- Two of these close a flooded section of a torpedo-shaped vehicle round a vertical thruster tunnel. Both should be the same piece, and come off for service.
- Datum: the face of the nose section, x aft. The next hull face is at x 172. Both neighbours are 230 mm in diameter.
- Seats: 222 mm diameter, x 0 to 8 and x 158 to 172.
- Radial M4 threads in the aft seat, x 166: at 5°, 45°, 135° and 175° of each half.
- Tunnel mouth: 118 mm diameter, x 72, in the middle of each half.
- Inside, radius 100 mm and less belongs to the tunnel's frames, the cables and the foam.
- Water must enter and air leave freely. The upper one also holds poured buoyancy foam.
- Load: flow at 6 knots and knocks on deck; no depth pressure.
- 80 a year.

With water on both sides this is only a skin, and 80 a year don't pay for a mould. Sintered PA12 gives the curved shell with its joint features in one piece, and is then painted.

The shell runs from radius 111.2 to 115 mm, flush with the hull and 0.2 mm clear of its seats. It is 171.4 mm long, which leaves 0.3 mm at each end.

To make one piece serve twice, one long edge has a tongue and the other has screw seats. Turned over, each half screws into the other's tongue at three places. The tongue is 10 mm thick, from radius 101 to 111, so that thread-forming screws have something to bite.

Four 4.5 mm holes fix the aft end to the hull. The tunnel opening is 119 mm, 0.5 mm clear all round. Two slots of 22 x 14 mm beside the crown let air out above and water drain below.

The model, in CadQuery:

```python
"""Fairing half. The upper half; the lower is the same, turned over. Each has a tongue on one side and screw seats on the other.
x counts from the vehicle's nose tip: the brief's datum, the face of the nose section, is at x 275. The hull's axis is the x axis, and z is up."""

from math import cos, radians, sin
import cadquery as cq

CLEARANCE = {2: 2.4, 3: 3.4, 4: 4.5, 5: 5.5, 6: 6.6}  # ISO 273 medium holes
PILOT = {2.9: 2.3, 4.2: 3.3, 4.8: 3.8}  # for thread-forming screws in nylon


def polar(r, angle):
    return r * cos(radians(angle)), r * sin(radians(angle))


def radial(clock, r):
    """A workplane that looks out of the hull at a clock angle; its x is the hull's x."""
    return cq.Workplane(cq.Plane((0, *polar(r, clock)), (1, 0, 0), (0, *polar(1, clock))))


HULL_R = 115
NOSE_END = 275
FAIRING_END = 447
SEAT_R, SKIN_R, SEAM = 111, 111.2, 0.3  # seat of the fairings, their inside, the gap at their ends
NOSE_FACE = 283
LIP_FRONT = 433
FORWARD_TUNNEL_X = 347
MOUTH_R = 59
TONGUE_SCREW_XS, TONGUE_CLOCK, TONGUE_SINK = (290, 356, 422), 5.5, 1.8
FAIRING_SCREW_X, FAIRING_SCREW_CLOCKS = 441, (5, 45, 135, 175)
FLOOD_SLOT_X, FLOOD_SLOT_CLOCKS = 414, (73, 107)


def drill(xs, clock, d, depth):
    """Cutters for a row of holes, from just outside the hull to depth below its surface."""
    top = 0.5
    return (
        radial(clock, HULL_R + top)
        .pushPoints([(x, 0) for x in xs])
        .circle(d / 2)
        .extrude(-(depth + top))
    )


def sector(front, back, inner, outer, start, end):
    """Revolves a ring section about the hull's axis between two clock angles."""
    return (
        cq.Workplane("XY")
        .moveTo(front, inner)
        .rect(back - front, outer - inner, centered=False)
        .revolve(end - start, (0, 0, 0), (1, 0, 0))
        .rotate((0, 0, 0), (1, 0, 0), start)
    )


def flood_slot(clock, r):
    return radial(clock, r).center(FLOOD_SLOT_X, 0).slot2D(22, 14).extrude(HULL_R + 2 - r)


half = (
    sector(NOSE_END + SEAM, FAIRING_END - SEAM, SKIN_R, HULL_R, 0.1, 179.9)
    .union(sector(NOSE_FACE + 1, LIP_FRONT - 1, 101, SEAT_R, -10, 8))
    .union(sector(NOSE_FACE + 1, LIP_FRONT - 1, 105, SKIN_R + 1, 0.1, 8))
)

tunnel = cq.Workplane("XY", origin=(FORWARD_TUNNEL_X, 0, 60)).circle(MOUTH_R + 0.5).extrude(60)
half = half.cut(tunnel)

for clock in FLOOD_SLOT_CLOCKS:
    half = half.cut(flood_slot(clock, 105))

half = (
    half.cut(drill(TONGUE_SCREW_XS, 180 - TONGUE_CLOCK, 13, TONGUE_SINK))
    .cut(drill(TONGUE_SCREW_XS, 180 - TONGUE_CLOCK, 5.4, 5))
    .cut(drill(TONGUE_SCREW_XS, -TONGUE_CLOCK, PILOT[4.8], 15))
)

for clock in FAIRING_SCREW_CLOCKS:
    half = half.cut(drill([FAIRING_SCREW_X], clock, CLEARANCE[4], 5))

result = half
```
